We need a hollow stub axle for the free side of a robot wrist, where a support bearing steadies the swinging fork.

All lengths run from the fork's outer face. Inward, the fork is aluminium, 10 mm thick, with a 20 mm bore; nothing may stick out on its inner side. Outward, a sealed ball bearing 25 × 37 × 7 must sit from 3 to 10 mm. Its inner ring is about 28.8 across at the shoulder, and the seal beside it must not be touched.

Two 4 mm motor leads pass through the middle and twist as the joint swings 135° each way. A plastic bush, 14 outside, guards them at each end; its flange, 20 across and 1 thick, lies on the axle's end face.

Radial load on the bearing is at most 500 N. Yearly need: 60.

Three diameters on one axis make this a turned part. The inner end is 20.04 mm, 9 mm long, a press fit that stops 1 mm short of the fork's inner face. A collar of 28.5 × 3 seats against the fork and sets the bearing's distance; it stays just smaller than the inner ring, so it can't rub the seal. The outer end is 25.015 mm and 7 mm long, a light press for the bearing.

The bore is 14 mm right through, to take both bushes. That leaves a 3 mm wall at the thinner end. With 500 N acting 6.5 mm out, bending there is 3,250 / 597 = about 5 MPa, so fit matters more than strength.

C45 turns and grinds well. Both fitted diameters are ground in one setting, because any offset between them would make the fork bind in its bearings. Short lead-ins start both presses straight.

The part in CadQuery (millimetres):

```python
"""Trunnion. Pressed into the yoke; it carries the support bearing, and the two motor leads run through it"""

import math
import cadquery as cq

LEAD_IN = 0.6
JOURNAL_PRESS = 0.015
SUPPORT_BEARING = (25, 37, 7)  # 6805-2RS
YOKE_Y1 = 74
YOKE_GAP = (-26, 64)
TRUNNION_SPIGOT, TRUNNION_BORE, TRUNNION_COLLAR = 20, 14, (28.5, 3)


def turned(outline):
    """The solid of an outline (radius, z) about z."""
    return cq.Workplane("XZ").polyline(outline).close().revolve(360, (0, 0), (0, 1))


TRUNNION_IN, TRUNNION_OUT = YOKE_Y1 - YOKE_GAP[1] - 1, TRUNNION_COLLAR[1] + SUPPORT_BEARING[2]
TRUNNION_PRESS = 0.04
TRUNNION_ENDS = [[(d / 2 - LEAD_IN, end), (d / 2, end - math.copysign(LEAD_IN, end)), (d / 2, root), (TRUNNION_COLLAR[0] / 2, root)]
                 for d, end, root in ((TRUNNION_SPIGOT + TRUNNION_PRESS, -TRUNNION_IN, 0), (SUPPORT_BEARING[0] + JOURNAL_PRESS, TRUNNION_OUT, TRUNNION_COLLAR[1]))]

trunnion = turned([(TRUNNION_BORE / 2, -TRUNNION_IN), *TRUNNION_ENDS[0], *TRUNNION_ENDS[1][::-1], (TRUNNION_BORE / 2, TRUNNION_OUT)])

result = trunnion
```
